Two of these hinge a pull-link on the trigger of a spray gun, one on each side, so we need 40,000 a year.

Start from the outer face of the trigger's cheek. The cheek is 1.5 mm steel with a 3.1 mm hole. Outside it lies the link, a 2 mm hardened plate with a 4.5 mm hole, which must keep turning freely after the joint is tight, with about 0.4 mm of side play on each face. Inside the cheek there is room for an M3 lock nut about 4 mm high. The gun's middle plane, where the opposite screw points back at you, is 10.9 mm in from the datum.

A hard squeeze of the trigger loads each screw with about 185 N across its axis. Fingers pass over the outside. Fitted by hand with a screwdriver; paint mist and thinner.

The joint must be tight on the cheek and loose on the link, which calls for a shoulder. It is 4.3 mm across and 2.8 mm long: the link's 2 mm plus 0.4 mm on each side. The nut pulls the shoulder against the cheek, and the link never feels the clamping.

The M3 end is 6.5 mm long, enough for the cheek and a 4 mm nut with 1 mm to spare, and it stops well short of the middle plane.

With the link at the outer end of its play, 185 N acts 1.8 mm from the cheek. If the 2.7 mm neck took all that bending, it would see 333 / 1.93, about 170 MPa, which cold-worked low-carbon steel bears.

At this number I cold head it from C10C wire, roll the thread and zinc plate it. The head is 7 mm across, low and rounded for the fingers, with a cross recess.

The part in FreeCAD (millimetres):

```python
"""Link screw. z = 0 is under the head and z points out of the gun; the cheek's outer face is at z = -2.8."""

import math

import FreeCAD as App
import Part
from FreeCAD import Vector

M3 = (3, 0.5)
LINK_SHEET = 2
SIDE_PLAY = 0.4
PIN_HOLE = 4.5
SCREW_HEAD, RECESS = (7, 2.4, 1.5), (4.2, 1, 1.5)  # diameter, height, radius; span, width, depth
RECESS_CORE = [(2.6, SCREW_HEAD[1]), (0.8, SCREW_HEAD[1] - RECESS[2])]  # takes the point of a Phillips bit
SCREW_SHANK = PIN_HOLE - 0.2
SCREW_TAIL = 6.5
LINK_SHANK = LINK_SHEET + 2 * SIDE_PLAY

shank = LINK_SHANK

span, wide, deep = RECESS
run_out = -shank - M3[1]
head, height, radius = SCREW_HEAD
(core_top, _), (core_bottom, core_floor) = RECESS_CORE

outside = Part.makePolygon([
    Vector(0, 0, -shank - SCREW_TAIL),
    Vector(M3[0] / 2, 0, -shank - SCREW_TAIL),
    Vector(M3[0] / 2, 0, run_out),
    Vector(2.7 / 2, 0, run_out),
    Vector(2.7 / 2, 0, -shank),
    Vector(SCREW_SHANK / 2, 0, -shank),
    Vector(SCREW_SHANK / 2, 0, 0),
    Vector(head / 2, 0, 0),
    Vector(head / 2, 0, height - radius),
])
diagonal = radius * math.sqrt(0.5)
rounding = Part.Arc(
    Vector(head / 2, 0, height - radius),
    Vector(head / 2 - radius + diagonal, 0, height - radius + diagonal),
    Vector(head / 2 - radius, 0, height),
).toShape()
inside = Part.makePolygon([
    Vector(head / 2 - radius, 0, height),
    Vector(core_top / 2, 0, height),
    Vector(core_bottom / 2, 0, core_floor),
    Vector(0, 0, core_floor),
    Vector(0, 0, -shank - SCREW_TAIL),
])
profile = Part.Face(Part.Wire(outside.Edges + [rounding] + inside.Edges))
screw = profile.revolve(Vector(0, 0, 0), Vector(0, 0, 1), 360)

# the recess's wings have straight walls
floor = height - deep
wings = Part.makeBox(span, wide, deep, Vector(-span / 2, -wide / 2, floor)).fuse(
    Part.makeBox(wide, span, deep, Vector(-wide / 2, -span / 2, floor))
).removeSplitter()

result = screw.cut(wings).removeSplitter()
Part.show(result)
```
